Line the bore of a three-way plug valve, so that a steel plug turns in it and seals. Datum: the plug's upright axis, with z = 0 at the side ports.

- **Body:** bore Ø30 from its floor, z = −16, to a cover at z = 29. Side ports are Ø11 at −x and Ø5 at +x; the third way leaves through the floor, Ø16.
- **Plug:** cone 1:5 on diameter, Ø24 at z = 0, from z = −14 to 14. A 25 N spring presses it down, on a film of vacuum grease. It turns by 120° with 0.3 N m.
- **Cover:** a Ø3 pin reaches down 2.5 mm at x = 0, y = 13.3.

Neither side port may leak round the outside of your part. High vacuum or process gas, near room temperature; 100 a year.

A steel plug that seals at 25 N needs a soft, slippery seat: PTFE. On this cone the spring gives only about 0.12 N/mm², too little to hold high vacuum dry, so the plug goes in with vacuum grease. It is turned from rod and taper-bored, then milled for the ports.

The outside is 30.08 mm, a light press in the body. PTFE creeps, so that press alone would not stay tight. A half-round groove therefore runs round each side port for an O-ring, 14 × 1.5 and 8 × 1.5. At 1.15 mm deep it squeezes the ring by 23%. Above the larger port, where the cone is widest, about 1.1 mm of wall is left under the groove; that is the thinnest place.

The cone continues to the floor at z = −16, 2 mm below the plug. As the seat wears, the plug sinks and stays tight.

A notch in the top edge, 3.175 wide and 3 deep, takes the cover's pin. The pin holds the liner against the 0.3 N m with about 23 N.

The model, in build123d:

```python
"""Outlet valve liner. Pressed in with a greased O-ring round each port, which the body's bore squeezes by 23%."""

from build123d import *

COCK_W = 38.1
COCK_TOP = 29
COCK_FLOOR = -16
COCK_BORE = 30
COCK_PLUG_D = 24
COCK_WAY = 11
COCK_TAPER = 1 / 5
COCK_CONE_L = 28
EXHAUST_WAY = 5
TUBE_PORT_RING, EXHAUST_PORT_RING, PORT_CORD = 14, 8, 1.5  # the liner's O-rings: bores and cord
PORT_GROOVE_W, PORT_GROOVE_DEPTH = 2.381, 1.15  # half round
PORT_GROOVE_R = (COCK_BORE + PORT_GROOVE_W) / 2 - PORT_GROOVE_DEPTH
COCK_KEY_R = 13.3
COCK_NOTCH = (3.175, 3)
LINER_GRIP = 0.08
CUT = Mode.SUBTRACT
UP = (Align.CENTER, Align.CENTER, Align.MIN)
WAYS = {"+x": ((0, 1, 0), (1, 0, 0)), "-x": ((0, -1, 0), (-1, 0, 0)), "+y": ((-1, 0, 0), (0, 1, 0)),
        "-y": ((1, 0, 0), (0, -1, 0)), "+z": ((1, 0, 0), (0, 0, 1)), "-z": ((1, 0, 0), (0, 0, -1))}
HERE = [Location()]


def spot(x=0, y=0, z=0, way="+z"):
    """A place whose z points along way; on upright faces its y points up."""
    return Location(Plane((x, y, z), *WAYS[way]))


def on(frames, places):
    """Each of the places, taken in each of the frames."""
    frames = frames if isinstance(frames, list) else [frames]
    return [f * p for f in frames for p in (places if isinstance(places, list) else [places])]


def circle_of(count, d, z=0, start=0, way="+z"):
    return [Rot(0, 0, start + k * 360 / count) * spot(d / 2, 0, z, way) for k in range(count)]


def brick(w, h, z0, z1, at=HERE, r=0, mode=Mode.ADD):
    with BuildSketch() as outline:
        RectangleRounded(w, h, r) if r else Rectangle(w, h)
    extrude([p * outline.face() for p in on(at, Pos(0, 0, z0))], z1 - z0, mode=mode)


def rod(d, z0, z1, at=HERE, mode=Mode.ADD):
    with Locations(*on(at, Pos(0, 0, z0))):
        Cylinder(d / 2, z1 - z0, align=UP, mode=mode)


def bore(d, z0, z1, at=HERE):
    rod(d, z0, z1, at, CUT)


def window(w, h, z0, z1, at=HERE, r=0):
    brick(w, h, z0, z1, at, r, CUT)


def outline_of(points):
    """A face through points (u, v), or (u, v, radius) for a rounded corner."""
    with BuildSketch() as outline:
        with BuildLine():
            Polyline(*[p[:2] for p in points], close=True)
        make_face()
        for u, v, radius in (p for p in points if len(p) == 3):
            fillet(outline.vertices().sort_by_distance((u, v, 0))[0], radius)
    return outline.face()


def turned(points, at=HERE, mode=Mode.ADD):
    """Revolves the profile (diameter, z) about z."""
    profile = Plane.XZ * outline_of([(p[0] / 2, *p[1:]) for p in points])
    with Locations(*on(at, HERE)):
        add(Solid.revolve(profile, 360, Axis.Z), mode=mode)


HALF_TURNS = [Rot(0, 0, 0), Rot(0, 0, 180)]
COCK_KEY = Pos(0, COCK_KEY_R)


def cock_ports():
    bore(COCK_WAY, 0, COCK_W, spot(way="-x"))
    bore(EXHAUST_WAY, 0, COCK_W, spot(way="+x"))


def cock_cone(z):
    return COCK_PLUG_D + COCK_TAPER * z, z


def saddle(ring_bore, r, steps=24):
    """Planes across an O-ring that is laid round x on an upright cylinder of radius r."""
    circle = [(place.position.X, place.position.Y) for place in circle_of(steps, ring_bore + PORT_CORD)]
    line = [((r ** 2 - y ** 2) ** 0.5, y, z) for y, z in circle + circle[:1]]
    return [Plane((x, y, z), x_dir=(x, y, 0), z_dir=(y * z / x, -z, y)) for x, y, z in line]


def saddle_ring(ring_bore, r, cord):
    with BuildPart() as p:
        with BuildSketch(mode=Mode.PRIVATE) as section:
            Circle(cord / 2)
        sections = [plane * section.face() for plane in saddle(ring_bore, r)]
        middle = len(sections) // 2
        loft(sections[:middle + 1])
        loft(sections[middle:])
    return p.part


def liner_blank():
    outside, mouth = COCK_BORE + LINER_GRIP, cock_cone(COCK_CONE_L / 2 + 1)
    with BuildPart() as p:
        turned([cock_cone(COCK_FLOOR), (COCK_BORE - 0.8, COCK_FLOOR), (outside, COCK_FLOOR + 1.5), (outside, COCK_TOP), (mouth[0], COCK_TOP), mouth], Rot(0, 0, -90))
    return p.part


grooves = [turn * saddle_ring(size, PORT_GROOVE_R, PORT_GROOVE_W) for turn, size in zip(HALF_TURNS, (EXHAUST_PORT_RING, TUBE_PORT_RING))]
with BuildPart() as p:
    add(liner_blank())
    window(COCK_NOTCH[0], 8, COCK_TOP - COCK_NOTCH[1], COCK_TOP, COCK_KEY)  # a pin in the cover keeps it from turning
    cock_ports()
    add(grooves, mode=CUT)

result = p.part
```
